- Carries a 12 mm cross shaft in a robot's wrist, with a mitre gear at one end and a belt pulley at the other.
- Datum: the gear's apex; distances along the shaft, in mm.
- Fork: Ø40 bore up to a face at 68; two M5 threads on Ø51, square to the arm's length.
- Gear-end bearing: 12 × 24 × 6, from 30; takes 130 N thrust away from the apex.
- Pulley: from 95.5 to 116; 450 N belt pull.
- A similar unit stands 45 away along the arm, its flange 21 from its own axis. On the other side, a wall stands 24 away. Square to the arm's length, a wall stands 33 away on each side.
- Between 74 and 94.5, another belt passes 28 from the axis.
- Grease inside, dry belts outside. It must come out complete, with its shaft.
- 60 a year.

The pulley hangs far out, so the outer bearing has to follow it. A 34 mm nose beyond the flange carries a 12 × 28 × 8 bearing centred at 85. The belt then loads it with 450 × (105.75 − 33) / (85 − 33) = 630 N. Kept inside the flange, at 63.5, it would see about 1,070 N.

The gear-end bearing is pressed against a shoulder that takes the thrust. The outer one slides by 0.3 mm, so warmth can't jam the pair. A lip seal closes the nose, and an O-ring groove seals the 39.96 mm body in the fork.

The 62 mm flange is cut to 42 mm across flats, which leaves 3 mm to the next unit and to the wall at 24. Its round ends clear the walls at 33 by 2 mm. It is turned from 6061, with both bearing seats on one axis.

The part in FreeCAD (millimetres):

```python
"""Long cartridge."""

import math

import FreeCAD as App
import Part
from FreeCAD import Vector


class Bolts:
    """Socket screws, class 12.9, set with sealing thread locker: thread, length, what they clamp; then pitch circle, count and first angle."""

    def __init__(self, d, length, grip, circle, count=1, start=0):
        self.d = d
        self.length = length
        self.grip = grip
        self.circle = circle
        self.count = count
        self.start = start

    def spots(self):
        angles = [math.radians(self.start + k * 360 / self.count) for k in range(self.count)]
        return [Vector(self.circle / 2 * math.cos(a), self.circle / 2 * math.sin(a), 0) for a in angles]


FIT = 0.04
SEAT = 0.01  # what a journal is larger than the bore of the ball bearing (k5) or keyed hub on it
HOUSED = 0.02  # what a bearing's outer ring is larger than the seat that it is pressed into
FLOAT = 0.3
EDGE = 0.5
CLEAR = {3: 3.4, 4: 4.5, 5: 5.5, 6: 6.6, 8: 9, 10: 11, 12: 13.5, 16: 17.5}  # ISO 273, medium
BEARINGS = {
    608: (8, 22, 7), 698: (8, 19, 6), 6001: (12, 28, 8), 61800: (10, 19, 5), 61803: (17, 26, 5), 61804: (20, 32, 7), 61805: (25, 37, 7),
    61901: (12, 24, 6), 61903: (17, 30, 7), 61904: (20, 37, 9), 61908: (40, 62, 12),
}
LIP_SEALS = {"sleeve": (100, 120, 10), "case": (28, 38, 7), "cartridge": (12, 28, 5), "trunnion": (22, 30, 4), "needle": (10, 14, 3), "tilt": (40, 62, 7)}  # shaft, seat, width
CASE_BORE = 102
TOP_CAP = (33, 2, 20, 8)
BELT_FLOOR = 68
CARTRIDGE_D, CARTRIDGE_FROM, CARTRIDGE_FLANGE, CARTRIDGE_FLATS, TRUNNION_D = 40, 30, (62, 5), 42, 42
CARTRIDGE_BOLTS = Bolts(5, 14, CARTRIDGE_FLANGE[1], 51, 2, 90)
CARTRIDGE_NOSE, SLEEVE_RING_AT = 34, 61
PULLEYS_AT = {6: 74, 5: 95.5}
FLANGE_PILOT = (50, 6)
SPIGOT_RINGS = {"case": (99.5, 1.5, CASE_BORE), "cartridge": (36.5, 2, CARTRIDGE_D), "trunnion": (38.5, 2, TRUNNION_D), "cap": (17.5, 1.5, TOP_CAP[2]), "flange": (47.5, 1.5, FLANGE_PILOT[0])}


def half_section(start, *outside, bore, edge=EDGE):
    """Half the section of a round piece along z, from steps (diameter, up to), with its outside corners chamfered."""

    def flank(steps):
        points, z = [], start
        for d, to in steps:
            points += [Vector(d / 2, 0, z), Vector(d / 2, 0, to)]
            z = to
        return points

    corners = flank(outside) + flank(bore)[::-1]
    points = []
    for before, here, after in zip(corners[-1:] + corners, corners, corners[1:] + corners[:1]):
        back, on = before - here, after - here
        size = min(edge, 0.4 * back.Length, 0.4 * on.Length)
        back.normalize()
        on.normalize()
        if size and back.cross(on).y > 0.9:
            points += [here + back * size, here + on * size]
        else:
            points.append(here)
    return Part.Face(Part.makePolygon(points + points[:1]))


def turn(*steps, **how):
    """Revolves a stepped section about the z axis."""
    return half_section(*steps, **how).revolve(Vector(0, 0, 0), Vector(0, 0, 1), 360)


def clearance(bolts, face):
    """Clearance holes down from a face, through the screws' grip."""
    return [Part.makeCylinder(CLEAR[bolts.d] / 2, bolts.grip, spot + Vector(0, 0, face - bolts.grip)) for spot in bolts.spots()]


def fits(bearing, pressed=False):
    """Journal (k5), seat (H7 where the ring slides, N7 where it is pressed) and width for a ball bearing; small rings take half the interference."""
    bore, d, width = BEARINGS[bearing]
    return bore + (SEAT if bore >= 10 else SEAT / 2), d - pressed * (HOUSED if d >= 30 else HOUSED / 2), width


def spigot_groove_size(ring, middle):
    """Root diameter, start and end of an O-ring's groove round a spigot: 23% squeeze."""
    _, cord, seat = SPIGOT_RINGS[ring]
    width = round(1.35 * cord, 1)
    return round(seat - 2 * 0.77 * cord, 1), middle - width / 2, middle + width / 2


def round_groove(root, start, end):
    return turn(start, (root + 8, end), bore=[(root, end)], edge=0)


SLEEVE_END = BELT_FLOOR + CARTRIDGE_FLANGE[1]
CARTRIDGE_ENDS = {axis: at - 1 for axis, at in PULLEYS_AT.items()}
CARTRIDGE_SEALS_AT = {axis: end - LIP_SEALS["cartridge"][2] for axis, end in CARTRIDGE_ENDS.items()}
PULLEY_BEARINGS_AT = {axis: at - 0.5 - BEARINGS[6001][2] for axis, at in CARTRIDGE_SEALS_AT.items()}


def bearing_sleeve(outside, bearing, outer_bore, ring):
    """The bearing at the mitre gear is pressed in and takes its thrust; the one at the pulley floats. An O-ring and a lip seal keep the grease from the belts."""
    _, seat, width = fits(bearing, True)
    sleeve = turn(CARTRIDGE_FROM, *outside, bore=[(seat, CARTRIDGE_FROM + width), *outer_bore])
    sleeve = sleeve.cut(round_groove(*spigot_groove_size(ring, SLEEVE_RING_AT)))
    for hole in clearance(CARTRIDGE_BOLTS, SLEEVE_END):
        sleeve = sleeve.cut(hole)
    return sleeve


axis = 5

end = CARTRIDGE_ENDS[axis]
outside = [(CARTRIDGE_D - FIT, BELT_FLOOR), (CARTRIDGE_FLANGE[0], SLEEVE_END), (CARTRIDGE_NOSE, end)]
part = bearing_sleeve(outside, 61901, [(BEARINGS[61901][1] - 3, PULLEY_BEARINGS_AT[axis] - FLOAT), (BEARINGS[6001][1], end)], "cartridge")
flats = Part.makeBox(CARTRIDGE_FLATS, 2 * SLEEVE_END, 2 * SLEEVE_END, Vector(-CARTRIDGE_FLATS / 2, -SLEEVE_END, 0))

result = part.common(flats).removeSplitter()
Part.show(result)
```
